A bell crank turns a piston rod's lift into the sideways travel of a gripper jaw, and 6,000 are needed a year. Measured from its pivot, a fixed 5 mm hardened dowel, the rod's axis is 22 mm to one side; the rod has a groove 5 mm wide with flat faces, in a 14 mm head with a 5.5 mm neck, and moves 7.4 mm up and down from pivot height. The jaw, whose sole is 6 mm above the pivot, must move 3.8 mm to each side and has an upright slot 6 mm wide that ends 11.4 mm above the pivot. From 6.1 mm beside the slot's middle toward the rod, the sole is hollowed 7.6 mm wide, up to 10.2 mm above the pivot, so that the crank's raised arm can enter. Everything swings in a greased gap 7.6 mm wide, and with one jaw jammed the rod pushes with 393 N.

The motion asks for a ratio of 7.4 to 3.8, so I make the arms 17.5 and 9 mm and the crank swings 25 degrees to each side. Both tips are round, 0.08 mm smaller than their slots. Against flat faces that keeps the ratio constant.

A flat profile of one thickness, 7 mm, suits pressing and sintering at 6,000 a year. The steel is hardened to 54 HRC for the tips, and the bore is ground to 5.03 mm to turn directly on the dowel.

With one jaw jammed the short arm pushes with 393 × 1.94 = 764 N. Its narrowest place is 3.5 mm wide, 3.2 mm below the tip's centre, and sees about 170 MPa. The long arm deepens toward the hub, as its bending moment does. Its nose is cut flat 1.4 mm past the tip's centre, which leaves 0.35 mm to the rod's neck at mid-stroke.

The model, in OpenSCAD:

```openscad
// Lever.

$fn = 96;

eps = 0.01;
LEAD_IN = 0.3;
LEVER_IN = 17.5;
LEVER_OUT = 9;
LEVER_T = 7;
LEVER_HUB = 10;
LEVER_BORE = 5.03;
// round tip, its length past the centre, the arm's lower and upper flank there
IN_TIP = 5;
IN_NOSE = 1.4;
IN_NECK = [1.4, 0.8];
IN_ROOT = [1.7, 4.9]; // the same flanks at the pivot
OUT_TIP = 6;
OUT_NOSE = 1.7;
TIP_PLAY = 0.08;
NECK_R = 1.8;
NOSE_R = 0.5;

// Pivot at the origin, the rod's arm along -x, the jaw's arm along +y. Both tips are round, with a flat nose.
module lever_outline() {
    // round the corners of both noses
    offset(r = NOSE_R) offset(delta = -NOSE_R)
        difference() {
            // blend every inside corner
            offset(r = -NECK_R) offset(r = NECK_R)
                union() {
                    circle(d = LEVER_HUB);
                    polygon([
                        [-LEVER_IN, -IN_NECK[0]],
                        [0, -IN_ROOT[0]],
                        [0, IN_ROOT[1]],
                        [-LEVER_IN, IN_NECK[1]]
                    ]);
                    translate([-OUT_TIP / 4, 0])
                        square([OUT_TIP / 2, LEVER_OUT]);
                    translate([-LEVER_IN, 0])
                        circle(d = IN_TIP - TIP_PLAY);
                    translate([0, LEVER_OUT])
                        circle(d = OUT_TIP - TIP_PLAY);
                }
            translate([-LEVER_IN - IN_NOSE - IN_TIP, -IN_TIP / 2])
                square(IN_TIP);
            translate([-OUT_TIP / 2, LEVER_OUT + OUT_NOSE])
                square(OUT_TIP);
        }
}

// Through bore with a lead-in at both ends
module bore() {
    cylinder(h = LEVER_T + 2 * eps, d = LEVER_BORE, center = true);
    for (side = [0, 1])
        mirror([0, 0, side])
            translate([0, 0, LEVER_T / 2 - LEAD_IN])
                cylinder(h = LEAD_IN + eps, r1 = LEVER_BORE / 2, r2 = LEVER_BORE / 2 + LEAD_IN + eps);
}

module lever() {
    difference() {
        linear_extrude(height = LEVER_T, center = true)
            lever_outline();
        bore();
    }
}

lever();
```
